Until the driver is connected, static can puncture a power module's gate. We need something that ties the gate tab to the auxiliary emitter tab during storage and shipping, and that a fitter removes by hand.

Both tabs are flat nickel-plated copper, 9 mm wide in x and 12 mm long in y, with their tops level and 0.8 mm above a plastic deck. Each has a 4.6 x 5.2 mm screw hole. From the gate's hole centre, the other hole lies 24 mm away in -x and 20 mm in +y. A power terminal stands on the other side of the gate tab, 7.5 mm beyond its edge in +x; don't reach towards it.

No load and no lasting current. One per module, so 50,000 a year.

A strip of copper tape does this without tools: its conductive adhesive holds it on both tabs, and it peels off. It is 0.1 mm thick, thin enough to lift by hand.

The hole centres are √(24² + 20²) = 31.2 mm apart. A length of 43 mm runs 5.9 mm past each of them, and at 12 mm wide the strip covers both screw holes. The driver's screws therefore can't go in until the foil is off.

Between the tabs it is dished by 0.7 mm over a length of 16 mm. The dish fits between the tabs' nearest corners and stays 0.1 mm above the deck.

At the gate end, one square corner would stick out almost 4 mm past the tab towards the power terminal. It is cut off by 5.5 mm, about along the tab's edge. The rest is a plain strip, cut across the roll.

The model, in FreeCAD:

```python
"""Shorting foil.

The origin is midway between the two screw holes, at half the foil's thickness where it lies on the tabs.
Y runs along the strip towards the gate tab, Z up from the deck.
"""

import FreeCAD as App
import Part
from FreeCAD import Vector

FOIL_L, FOIL_W, FOIL_T, FOIL_R = 43, 12, 0.1, 2
FOIL_CORNER = 5.5
SAG, SAG_L, SAG_FLOOR = 0.7, 16, 6
FOIL_PATH = [(-FOIL_L / 2, 0), (-SAG_L / 2, 0), (-SAG_FLOOR / 2, -SAG),
             (SAG_FLOOR / 2, -SAG), (SAG_L / 2, 0), (FOIL_L / 2, 0)]


def bent_strip(path, t, r, width):
    """Sheet of thickness t and inside radius r along a middle line in y, z."""
    points = [Vector(-width / 2, y, z) for y, z in path]
    directions = [(b - a).normalize() for a, b in zip(points, points[1:])]
    normals = [Vector(1, 0, 0).cross(d) for d in directions]
    sides = []
    for offset in (-t / 2, t / 2):
        edges = []
        start = points[0] + normals[0] * offset
        for p, n0, n1, d1 in zip(points[1:-1], normals, normals[1:], directions[1:]):
            # bend radius of the middle line, positive where the path turns up
            bend = r + t / 2 if n0.dot(d1) > 0 else -(r + t / 2)
            centre = p + (n0 + n1) * (bend / (1 + n0.dot(n1)))
            a = centre + n0 * (offset - bend)
            m = centre + (n0 + n1).normalize() * (offset - bend)
            b = centre + n1 * (offset - bend)
            edges.append(Part.LineSegment(start, a).toShape())
            edges.append(Part.Arc(a, m, b).toShape())
            start = b
        end = points[-1] + normals[-1] * offset
        edges.append(Part.LineSegment(start, end).toShape())
        sides.append(edges)
    first, last = [Part.LineSegment(p - n * (t / 2), p + n * (t / 2)).toShape()
                   for p, n in ((points[0], normals[0]), (points[-1], normals[-1]))]
    lower, upper = sides
    profile = Part.Face(Part.Wire(lower + [last] + upper[::-1] + [first]))
    return profile.extrude(Vector(width, 0, 0))


foil = bent_strip(FOIL_PATH, FOIL_T, FOIL_R, FOIL_W)
corner = Vector(-FOIL_W / 2, FOIL_L / 2, 0)
foil = foil.makeChamfer(FOIL_CORNER, [e for e in foil.Edges
                                      if e.CenterOfMass.distanceToPoint(corner) < 0.01])

result = foil
Part.show(result)
```
